One syringe of a glue robot is held at two heights, by a ring round its barrel and a cup under its tip. This plate joins both to a small height-setting stage. Datum: the syringe's axis, and z up from the needle's tip.
- Stage behind: flat face 26 wide, z 34 to 86, M3 threads at x ±8, z 47 and 67.
- Ring in front: 34 wide, z 79 to 87, M3 threads at x ±12.5, z 83.
- Cup in front: 18 wide, z 14 to 23, M3 threads at x ±4.5, z 18.5.
- The barrel, 25.4 in diameter, has its axis 16 ahead of the plate's front.
- Load up to 1.5 kg on the syringe's axis.
- Near the needle it should hide as little of the work as possible.
- 1,200 a year, two to a machine.

The ring's screws lie under the stage, so their heads must be flush. In front, the barrel comes within 16 - 12.7 = 3.3 of the plate, and flush heads keep well clear of it. All eight screws are countersunk M3, four from each side, and the plate is 5 thick to leave more than 3 mm under each head.

Strength doesn't decide it: 15 N acting 18.5 from the plate's middle gives 278 N mm, or about 9 MPa at the cup's screws, where two countersinks leave 7.7 mm of the plate's 21.1 mm width.

The outline follows what it carries. It is 34 wide at ring and stage, then tapers below z 37 to 18 at the cup, so the operator sees more of the needle and the part.

It is milled from 6061 bar in two set-ups, one for each face, which the countersinks on both sides need anyway. Then it is tumbled and anodised.

CAD program (build123d, mm):

```python
"""Holder plate. Its front is at y 0; the syringe's axis is at x 0, y -16, and the needle's tip at z 245."""

from build123d import *

CLEARANCE = {3: 3.4, 4: 4.5, 5: 5.5, 6: 6.6, 8: 9}
LEAD_IN = 0.3
BACK_SCREWS = [(x, z) for x in (-8, 8) for z in (292, 312)]
BACK_T, BACK_KNEE = 5, 282
RING_D = 34
RING_Z = (324, 332)
RING_SCREW = 12.5
CUP_D = 18
CUP_Z = (259, 268)
CUP_SCREW = 4.5
FRONT = (0, -1, 0)
REAR = (0, 1, 0)
HANGS = (Align.CENTER, Align.CENTER, Align.MAX)


def facing(way, points):
    """Places on a face that looks this way."""
    return [Location(Plane(point, z_dir=way)) for point in points]


def outline(*points, mode=Mode.ADD):
    """A polygon of the open sketch, whichever way it runs."""
    area = sum(a[0] * b[1] - a[1] * b[0] for a, b in zip(points, points[1:] + points[:1]))
    Polygon(*(points if area > 0 else points[::-1]), align=None, mode=mode)


def both_sides(*points):
    return *points, *((-x, y) for x, y in points[::-1])


def plain_holes(d, places, depth):
    with Locations(*places):
        Cylinder(d / 2, depth, align=HANGS, mode=Mode.SUBTRACT)


def chamfered_holes(d, places, depth, mouth=None):
    mouth = mouth or d + 2 * LEAD_IN
    plain_holes(d, places, depth)
    with Locations(*places):
        Cone(d / 2, mouth / 2, (mouth - d) / 2, align=HANGS, mode=Mode.SUBTRACT)


def countersunk_holes(size, places, depth):
    chamfered_holes(CLEARANCE[size], places, depth, 2.24 * size)


def in_front(points, y):
    return facing(FRONT, [(x, y, z) for x, z in points])


def behind(points, y):
    return facing(REAR, [(x, y, z) for x, z in points])


with BuildPart() as plate:
    with BuildSketch(Plane.XZ):
        outline(*both_sides((CUP_D / 2, CUP_Z[0]), (RING_D / 2, BACK_KNEE), (RING_D / 2, RING_Z[1] + 1)))
    extrude(amount=-BACK_T)
    countersunk_holes(3, in_front(BACK_SCREWS, 0), BACK_T)
    countersunk_holes(3, behind(both_sides((RING_SCREW, sum(RING_Z) / 2), (CUP_SCREW, sum(CUP_Z) / 2)), BACK_T), BACK_T)

result = plate.part
```
